- Joins a tilting screen to the top of a hollow mast and carries the tilt motor.
- Datum: the tilt axis; x left, y back, z up, mm.
- Mast: inside 55 wide, rear inner face at y = 45.5, wall 2.5, top at z = -28. M4 screws from behind at x ±5, z -80 and -37; 5 mm dowels at x 5, z -100 and -60.
- Collar: M3 from behind at x ±5, z -19.
- Hinge: a 6 mm pin on the axis, between faces at x ±10.2.
- End stop: a 6 mm pin at y 10.5, z 4.6.
- Motor: face at x = 1, shaft at y 23, z -25, pointing left through a 10 mm bush. M3 at y 14 and 32, z -50 and -17.
- Cables pass on the right, gears on the left; keep them apart. One M4 cable clip.
- Load: 50 N sideways or backward, 405 above the axis.
- 600 a year.

Hinge, stop and shaft positions set the gear mesh and the travel, so one milled piece holds them all. The pivot bore and the pinion's seat are cut in the same set-up.

A back plate 20 mm wide and 6.2 mm thick lies against the mast's rear wall. From it an 8 mm web runs forward to a boss 20 mm long, which leaves 0.2 mm at each hinge face. The web carries the motor on one side and the gears on the other. It rises behind the boss as a fence between gears and cables.

The motor's screw heads sink 4 mm into the web, clear of the gears. An M3 set screw in the boss fixes the pivot pin.

A 50 N side push twists the web with 20 N m. At its narrowest, about 27 x 8 mm, that gives some 45 MPa, which 7075 bears easily. A backward push bends the web on edge, where it is stronger. The strong alloy also suits the short M4 threads in the back plate. The dowel holes are reamed together with the mast.

The part in FreeCAD (millimetres):

```python
"""Neck block. A back that is dowelled and screwed into the mast, a web for the tilt motor, and a boss for the pivot pin and the stop pin.
The gears run on the web's left, and the head's cables on its right."""

import FreeCAD as App
import Part
from FreeCAD import Vector
from math import acos, atan2, cos, degrees, radians, sin, sqrt

PULL_DOWEL = 5
PULL_DOWEL_L = 12
CLEAR = {2.2: 2.7, 2.5: 2.7, 2.9: 3.4, 3: 3.4, 4: 4.5, 4.2: 4.8, 5: 5.3, 6: 6.6, 8: 9}  # clearance holes
LEAD_IN = 0.5
MAST_REAR = 122
MAST_WALL = 2.5
TILT_Y = 74
MODULE = 1
PINION_TEETH = 17
SECTOR_TEETH = 51
PINION_Y = 23  # from here on about the tilt axis
PINION_Z = -sqrt((MODULE * (PINION_TEETH + SECTOR_TEETH) / 2) ** 2 - PINION_Y**2)
WEB_X, BOSS_X, BOSS_R, BOSS_Y = (1, 9), 10, 7, 1.5
STOP_PIN, STOP_PIN_AT, STOP_LOBE = (6, 26), (10.5, 4.6), 5.5  # the sector meets it at both ends of the tilt
NECK_X, NECK_Y, NECK_Z = BOSS_X, (39.3, MAST_REAR - MAST_WALL - TILT_Y), (-108, -11)
NECK_SCREWS = [(x, z) for x in (-5, 5) for z in (-80, -37)]
NECK_DOWELS, COLLAR_SCREWS = [(5, -100), (5, -60)], [(-5, -19), (5, -19)]  # the dowels go into the web
FENCE, NECK_CLIP = 27, (-4.5, -102)  # the web runs on so far behind the boss, between the gears and the cables; the screw of their clip
HUB_BUSH, HUB_BUSH_X = (8, 5.5, 15), 6.5  # bore, length and flange; its seat also takes the gearbox's boss
MOTOR_HOLES, MOTOR_SINK = [(y, z) for y in (-9, 9) for z in (-25, 8)], 4  # about the output shaft
PIN_D = 6
PIN_SCREW_X = -4


def polar(radius, angle):
    return Vector(0, radius * cos(radians(angle)), radius * sin(radians(angle)))


def drilled(at, along, d, depth):
    """A blind hole, plain to depth."""
    return Part.makeCylinder(d / 2, depth, at, along)


def lead_in(at, along, d):
    """The chamfer at a bore's mouth."""
    return Part.makeCone(d / 2 + LEAD_IN, d / 2 - LEAD_IN, 2 * LEAD_IN, at, along)


MOTOR_PLACES = [(PINION_Y + y, PINION_Z + z) for y, z in MOTOR_HOLES]
NECK_THREAD, MOTOR_SINK_D, BUSH_SEAT, BUSH_SINK_D = 7.5, 6, HUB_BUSH[0] + 2, HUB_BUSH[2] + 1
NECK_DOWEL_DEPTH = PULL_DOWEL_L - MAST_WALL + 1
BOSS_AT, LOBE_AT = Vector(0, BOSS_Y, 0), Vector(0, *STOP_PIN_AT)
BOSS_LINE, BOSS_SPREAD = degrees(atan2(LOBE_AT.z, LOBE_AT.y - BOSS_Y)), degrees(acos((BOSS_R - STOP_LOBE) / (LOBE_AT - BOSS_AT).Length))
SET_SCREW_WAY = polar(1, BOSS_LINE + BOSS_SPREAD)  # square to the boss's top


def boss_tangent(side):
    way = polar(1, BOSS_LINE + side * BOSS_SPREAD)
    return [LOBE_AT + way * STOP_LOBE, BOSS_AT + way * BOSS_R]


def neck_boss():
    """The boss round the pivot pin and the stop pin."""
    (lobe_top, boss_top), (lobe_low, boss_low) = boss_tangent(1), boss_tangent(-1)
    outline = Part.Wire([
        Part.Arc(lobe_top, LOBE_AT + polar(STOP_LOBE, BOSS_LINE), lobe_low).toShape(),
        Part.LineSegment(lobe_low, boss_low).toShape(),
        Part.Arc(boss_low, BOSS_AT - polar(BOSS_R, BOSS_LINE), boss_top).toShape(),
        Part.LineSegment(boss_top, lobe_top).toShape(),
    ])
    return Part.Face(outline).extrude(Vector(2 * BOSS_X, 0, 0)).translated(Vector(-BOSS_X, 0, 0))


def neck_web():
    """The web, from the back up to the fence and the boss."""
    (_, rear), (bottom, top), (lobe, boss) = NECK_Y, NECK_Z, boss_tangent(1)
    crest, throat = lobe + (lobe - boss).normalize() * FENCE, Vector(0, 8, top - 6)
    points = [
        Vector(0, rear, bottom),
        Vector(0, rear, top),
        crest,
        boss,
        BOSS_AT + polar(BOSS_R, 210),
        throat,
        Vector(0, 8, -56),
        Vector(0, 30, bottom),
    ]
    web = Part.Face(Part.makePolygon(points + points[:1])).extrude(Vector(WEB_X[1] - WEB_X[0], 0, 0))
    for corner, radius in ((throat, 8), (crest, 3)):
        edges = [e for e in web.Edges if (e.CenterOfMass - corner).cross(Vector(1, 0, 0)).Length < 1e-4]
        web = web.makeFillet(radius, edges)
    return web.translated(Vector(WEB_X[0], 0, 0))


def bore(y, z, d, x=-NECK_X):
    return drilled(Vector(x, y, z), Vector(1, 0, 0), d, 2 * NECK_X)


(inner, rear), (bottom, top) = NECK_Y, NECK_Z
back = Part.makeBox(2 * NECK_X, rear - inner, top - bottom, Vector(-NECK_X, inner, bottom))
block = neck_web().fuse([neck_boss(), back]).removeSplitter()

left, front = Vector(-1, 0, 0), Vector(0, -1, 0)
holes = [bore(0, 0, PIN_D), bore(*STOP_PIN_AT, STOP_PIN[0]), bore(PINION_Y, PINION_Z, BUSH_SEAT)]
holes += [bore(y, z, CLEAR[3]) for y, z in MOTOR_PLACES]
holes += [bore(y, z, MOTOR_SINK_D, WEB_X[1] - MOTOR_SINK) for y, z in MOTOR_PLACES]
holes += [bore(PINION_Y, PINION_Z, BUSH_SINK_D, HUB_BUSH_X)]
holes += [
    lead_in(Vector(BOSS_X, 0, 0), left, PIN_D),
    lead_in(Vector(BOSS_X, *STOP_PIN_AT), left, STOP_PIN[0]),
    lead_in(Vector(HUB_BUSH_X, PINION_Y, PINION_Z), left, BUSH_SEAT),
]
for d, places in ((4, [*NECK_SCREWS, NECK_CLIP]), (3, COLLAR_SCREWS)):
    holes += [drilled(Vector(x, rear, z), front, d, NECK_THREAD) for x, z in places]
holes += [drilled(Vector(x, rear, z), front, PULL_DOWEL, NECK_DOWEL_DEPTH) for x, z in NECK_DOWELS]
holes += [drilled(Vector(PIN_SCREW_X, 0, 0), SET_SCREW_WAY, 3, 2 * BOSS_R)]

result = block.cut(holes).removeSplitter()
Part.show(result)
```
